A white shroud hides the draw mechanism above an ice cream nozzle. The attendant takes it off every day by hand, without a tool. This is its right side wall.

Measured from the shroud's middle plane, the cabinet's front face and the floor:

- The shroud is 236 wide over its sides. Its front sheet is 233 wide, starts 615 deep, and curves under at the bottom with an outside radius of 70.
- It stands against a coated steel wall at 750 deep.
- That wall has a slot for the mechanism, reaching 90 to each side. The slot must stay free.
- The shroud's underside is at 1,332; a box above it begins at 1,512.
- The wall's face must stay whole: no hooks, no holes.
- Load: the shroud's own weight and a wiping hand.
- 120 a year.

The wall is steel and may not be drilled, so magnets are the natural hold, and the cheek needs a flat face for them. I bend a 26 mm lip inward at the back. It reaches from 118 to 92 mm off the middle, which stops 2 mm short of the slot.

Three 12.2 mm holes in the lip, at heights of 1,355, 1,420 and 1,485, take 12 mm disc magnets. Spreading them over 130 mm keeps the shroud from rocking when it is wiped.

The rest is a flat side, 135 mm deep and 179 high, which leaves 1 mm under the box. Its lower front corner has the same 70 mm radius as the front sheet, so the weld follows one edge all the way round.

Laser-cut 1.5 mm DC01 with a single bend is enough for such a light load. It is welded to the front sheet and powder coated afterwards.

CAD program (build123d, mm):

```python
"""Right cheek."""

from build123d import *

SHEET = 1.5
WALL_Y = 750
NOTCH_TOP = 1332
BOX_Z = 1512
SHROUD_W, SHROUD_Y, SHROUD_R = 236, 615, 70
SHROUD_LIP, MAGNET, MAGNET_IN, MAGNET_Z = 26, (12, 5), 15, (1355, 1420, 1485)
UP = (Align.CENTER, Align.CENTER, Align.MIN)
CUT = Mode.SUBTRACT


def outline(points):
    """A face through corners (u, v); a third number rounds that corner."""
    if sum(a[0] * b[1] - b[0] * a[1] for a, b in zip(points, [*points[1:], points[0]])) < 0:
        points = points[::-1]
    with BuildSketch() as sketch:
        Polygon(*[p[:2] for p in points], align=None)
        for u, v, r in (p for p in points if len(p) > 2 and p[2]):
            fillet(sketch.vertices().sort_by_distance((u, v, 0))[0], r)
    return sketch.face()


def folded(points, t, radius=None):
    """The section of a bent sheet that lies to the left of the points; a third number is that bend's inner radius."""
    ways = [(Vector(b[:2]) - Vector(a[:2])).normalized() for a, b in zip(points, points[1:])]
    right, left = [], []
    for k, point in enumerate(points):
        a, b = ways[max(k - 1, 0)], ways[min(k, len(ways) - 1)]
        across = Vector(-a.Y - b.Y, a.X + b.X) * (t / (1 + a.dot(b)))
        r, turn = point[2] if len(point) > 2 else radius or t, a.cross(b).Z
        right.append((*point[:2], r + t * (turn > 0) if abs(turn) > 1e-6 else 0))
        left.append((point[0] + across.X, point[1] + across.Y, r + t * (turn < 0) if abs(turn) > 1e-6 else 0))
    return outline(right + left[::-1])


def rod(at, along, d, length, mode=Mode.ADD):
    with Locations(Plane(at, z_dir=along)):
        Cylinder(d / 2, length, align=UP, mode=mode)


x = SHROUD_W / 2
with BuildPart() as part:
    extrude(Plane.XY.offset(NOTCH_TOP) * folded([(x, SHROUD_Y), (x, WALL_Y), (x - SHROUD_LIP, WALL_Y)], SHEET), BOX_Z - 1 - NOTCH_TOP)
    side = outline([(SHROUD_Y, BOX_Z), (SHROUD_Y, NOTCH_TOP, SHROUD_R), (WALL_Y + 1, NOTCH_TOP), (WALL_Y + 1, BOX_Z)])
    extrude(Plane.YZ * side, SHROUD_W, mode=Mode.INTERSECT)
    for z in MAGNET_Z:
        rod((x - MAGNET_IN, WALL_Y, z), (0, -1, 0), MAGNET[0] + 0.2, SHEET, CUT)

result = part.part
```
